A robot's camera mast stands on a 3 mm deck that can't carry it alone. This part takes the mast's load to the hull's two 8 mm side plates, whose inner faces lie 175 mm either side of the mast's axis and whose top edges lie 3.2 mm below the deck's underside. The mast's flange has four M6 screws on an 80 mm circle, fore, aft, left and right, and is pulled sideways with 50 N, 861 mm above the deck's underside. A connector with a nut 22 mm across its corners hangs through the deck on the axis, its cables below. The nose cover's flange ends 49 mm ahead of the axis. Outside each side plate an 84 mm round bearing flange is centred 40 mm ahead of the axis and 47 mm below the deck's underside. Forty a year.

The pull puts about 43 N m into the deck, so the part is a flat bar spanning the side plates directly under it. I cut it by laser from 12 mm 6061-T6, which gives the M6 screws up to two diameters of thread.

A 95 mm disc in the middle surrounds the bolt circle and stops 1.5 mm short of the nose flange. A 32 mm hole passes the connector and its nut. The arms are 26 mm wide and run into the disc with 20 mm fillets.

Each end widens to a 74 mm foot with three M4 threads over 60 mm. For a fore-and-aft pull the outer two then carry 43 / 2 / 0.06 = 360 N each. The row runs from 6 mm ahead of the mast to 54 mm behind it, because a row centred on the mast would put its front screw under the bearing flange.

CAD program (CadQuery, mm):

```python
"""Mast bar. The origin lies on the mast's axis at the bar's underside, so the deck's underside is z = 12; the nose points to -y.
HULL_TOP, FRAME_SCREW_Z and DECK_Z are heights above the ground."""

import cadquery as cq
from math import cos, radians, sin

PITCH = {2: 0.4, 2.5: 0.45, 3: 0.5, 4: 0.7, 5: 0.8, 6: 1}
M4_THREAD = 10
SIDES = (1, -1)
HULL_W = 366
HULL_TOP = 132
PLATE = 8
WALL_X = HULL_W / 2 - PLATE  # inner face of the side plates
FRAME_SCREW_Z = 127.5
BAR_T = 12
MAST_BAR_W, MAST_BAR_D, MAST_BAR_FOOT = 26, 95, (22, 74)
MAST_BAR_SCREW_Y = (-6, 24, 54)  # from the mast
GASKET_GAP = 3.2
DECK_Z = HULL_TOP + GASKET_GAP
MAST_D = 32
MAST_CIRCLE = 80


def polar(radius, angle):
    return radius * cos(radians(angle)), radius * sin(radians(angle))


def circle_of(diameter, count, start=0):
    """Evenly spaced points on a bolt circle."""
    return [polar(diameter / 2, start + k * 360 / count) for k in range(count)]


def facing(origin, way):
    """The place of a screw's head or a hole's mouth, looking out along a direction."""
    return cq.Plane(origin=origin, normal=way)


MAST_HOLES = circle_of(MAST_CIRCLE, 4)


def drill(body, points, diameter):
    """Through holes along z."""
    return body.cut(cq.Workplane("XY").pushPoints(points).circle(diameter / 2).extrude(BAR_T))


def tap(body, places, size, depth):
    """Blind threads, drilled three pitches deeper."""
    for place in places:
        body = body.cut(cq.Workplane(place).circle(size / 2).extrude(-depth))
        body = body.cut(cq.Workplane(place).circle((size - PITCH[size]) / 2).extrude(-(depth + 3 * PITCH[size])))
    return body


BAR_SCREW_Z = FRAME_SCREW_Z - DECK_Z + BAR_T
MAST_BAR_M4 = [facing((side * WALL_X, y, BAR_SCREW_Z), (side, 0, 0)) for side in SIDES for y in MAST_BAR_SCREW_Y]

feet = (
    cq.Workplane("XY")
    .pushPoints([(side * (WALL_X - MAST_BAR_FOOT[0] / 2), (MAST_BAR_FOOT[1] - MAST_BAR_W) / 2) for side in SIDES])
    .rect(*MAST_BAR_FOOT)
    .extrude(BAR_T)
)
bar = (
    cq.Workplane("XY")
    .rect(2 * WALL_X, MAST_BAR_W)
    .extrude(BAR_T)
    .union(cq.Workplane("XY").circle(MAST_BAR_D / 2).extrude(BAR_T))
    .union(feet)
    .edges("|Z")
    .filter(lambda e: abs(e.Center().x) < WALL_X - 1 and abs(e.Center().y) < MAST_BAR_W)
    .fillet(20)
    .cut(cq.Workplane("XY").circle(MAST_D / 2).extrude(BAR_T))
)
bar = drill(bar, MAST_HOLES, 6)
bar = tap(bar, MAST_BAR_M4, 4, M4_THREAD)

result = bar
```
